- Covers an equipment bay in the wing root of a small drone. There is one on each side, and one shape should serve both.
- It lies on a flat frame 58 mm wide and 65 mm long, with four M3 threads at 23.5 mm to each side of the middle and 27 mm ahead of and behind it.
- One bay holds a 2.5 W video transmitter with a finned heat sink, which needs air in flight.
- The wing's retaining screw is underneath, so the hatch comes off for every journey. It needs an M3 knob to lift it by, on the centreline 22 mm behind the middle.
- Air load at 30 m/s: about 2 N outward.
- Sun and grass; 60 °C when parked.
- Yearly need: 600.

With 2 N spread over four screws, 1 mm sheet is enough. ASA stands sun, and the laser cuts outline and openings in one pass.

The plate matches the frame at 58 × 65 mm with 3 mm corners. All five holes are 3.6 mm, which gives an M3 screw 0.6 mm of play for the small errors of a glued-in frame.

Air comes in through a central opening ahead of the middle. It is narrow in front and widens aft. How much air such a flush opening takes in without a ramp is to be tested. Two slots of 15 × 1.5 mm, set at 35° behind the middle, let air out. They are narrow enough to keep most grass out.

Everything is symmetrical about the centreline, so the same plate fits left and right.

The model, in FreeCAD:

```python
"""Side hatch."""

import math

import FreeCAD as App
import Part
from FreeCAD import Vector

HATCH_T = 1
SIDE_W = 58
SIDE_L = 65
SIDE_SCREWS, SIDE_KNOB_Y = (47, 54), -22
M3_CLEAR = 3.4
SIDES = (1, -1)


def both(half):
    """A symmetric outline from its right half."""
    return [*half, *((-x, y) for x, y in reversed(half))]


def outline(points, radius, inside=0):
    """A polygon, with its outer corners rounded by radius and its inner ones by inside."""
    points = [Vector(x, y, 0) for x, y in points]
    if sum(a.cross(b).z for a, b in zip(points, points[1:] + points[:1])) < 0:
        points.reverse()
    corners = []
    for a, b, c in zip(points[-1:] + points, points, points[1:] + points[:1]):
        r = radius if (b - a).cross(c - b).z > 0 else inside
        u = (a - b).normalize()
        v = (c - b).normalize()
        half_angle = u.getAngle(v) / 2
        t = r / math.tan(half_angle)
        middle = b + (u + v).normalize() * (r / math.sin(half_angle) - r)
        corners.append((b + u * t, middle, b + v * t))
    edges = []
    for corner, following in zip(corners, corners[1:] + corners[:1]):
        edges.append(Part.Arc(*corner).toShape())
        edges.append(Part.LineSegment(corner[2], following[0]).toShape())
    return Part.Face(Part.Wire(edges))


def slot(length, width):
    """A round-ended slot along x, centred on the origin."""
    r = width / 2
    x = length / 2 - r
    return Part.Face(Part.Wire([
        Part.LineSegment(Vector(-x, -r, 0), Vector(x, -r, 0)).toShape(),
        Part.Arc(Vector(x, -r, 0), Vector(x + r, 0, 0), Vector(x, r, 0)).toShape(),
        Part.LineSegment(Vector(x, r, 0), Vector(-x, r, 0)).toShape(),
        Part.Arc(Vector(-x, r, 0), Vector(-x - r, 0, 0), Vector(-x, -r, 0)).toShape(),
    ]))


def grid(dx, dy):
    return [(sx * dx / 2, sy * dy / 2) for sx in SIDES for sy in SIDES]


up = Vector(0, 0, HATCH_T)
plate = outline(both(((SIDE_W / 2, SIDE_L / 2), (SIDE_W / 2, -SIDE_L / 2))), 3).extrude(up)

cuts = [Part.makeCylinder(M3_CLEAR / 2 + 0.1, HATCH_T, Vector(x, y, 0))
        for x, y in (*grid(*SIDE_SCREWS), (0, SIDE_KNOB_Y))]
cuts.append(outline(both(((1.8, 21.5), (2.8, 15), (6.5, 9), (5.5, 6))), 0.6, 3).extrude(up))  # air inlet
for s in SIDES:
    outlet = slot(15, 1.5).extrude(up)  # air outlets
    outlet.rotate(Vector(0, 0, 0), Vector(0, 0, 1), -s * 35)
    outlet.translate(Vector(s * 11.5, -14, 0))
    cuts.append(outlet)

result = plate.cut(cuts)
Part.show(result)
```
